An air heater stands in a duct on the floor of an appliance. Air is blown down through it and leaves by a hole in the floor. The floor is a plastic that must not touch the heater, so something has to hold the heater up.

- Heater: open frame, 54 × 31.6 mm outside, walls about 1.5 mm, height 62.2 mm, 110 g. Its frame can reach 120 °C.
- Duct: 58 × 34 mm inside at the floor, and 70.5 mm from floor to ceiling. The heater should have almost no play in height.
- Air hole in the floor: 48 × 24 mm, centred under the heater. It must stay free.
- Ribs on the floor: one across each end of the duct, 26 mm long and 2.5 mm high, with 54.2 mm between them. What holds the heater up must fit between them.
- Annual need: 30,000.

Height comes from the duct: 70.5 less 62.2 leaves 8.3 mm, so the frame is 8 mm high and the heater keeps 0.3 mm of play. That also sets its hot end 8 mm off the floor.

At 120 °C the usual appliance plastics soften or creep. PPS with 40% glass holds its shape well above that, and it is moulded without slides.

The outline is 54 × 33.4 mm, which leaves 0.1 mm to the floor's rib at each end and 0.3 mm to the duct along each side, and drops in without force. The opening is 48.4 × 26 mm at the foot, larger than the floor's hole, so it doesn't throttle the air wherever the frame lies. What remains is a wall of 2.8 mm at the ends and 3.7 mm along the sides, which supports the heater's thin frame all round. Sides and opening have 0.7° of draft.

The ribs centre the frame lengthways, and the duct's walls centre it across. A frame only as wide as the heater, 31.6 mm, could slide 1.2 mm to one side; on the other side it would then hardly reach under the heater's frame and, with an opening of 24.4 mm, cover about 1 mm of the air hole. At 33.4 mm it can slide only 0.3 mm. The opening has 1 mm to spare on each side at the foot and 0.9 mm at the top, which also allows for the few tenths by which the duct itself can stand off centre.

The part in CadQuery (millimetres):

```python
"""Heater seat. Lies in the foot of the duct and keeps the heater's hot end off the chassis."""

import cadquery as cq

AIRWAY, SEAT_SIZE, SEAT_H = (48, 24), (54, 33.4), 8  # the floor's ribs centre the seat lengthways, the duct's walls across


def block(x, y, z0, z1, r, draft):
    """A block with these sizes at z0, whose sides lean in toward z1."""
    outline = cq.Sketch().rect(x, y).vertices().fillet(r)
    return cq.Workplane("XY", origin=(0, 0, z0)).placeSketch(outline).extrude(z1 - z0, taper=draft)


(w, l), (a, b) = SEAT_SIZE, AIRWAY
frame = block(w, l, 0, SEAT_H, 2, 0.7)
frame = frame.cut(block(a + 0.4, b + 2, -1, SEAT_H + 1, 1, 0.7))  # clears the air hole wherever the seat lies

result = frame
```
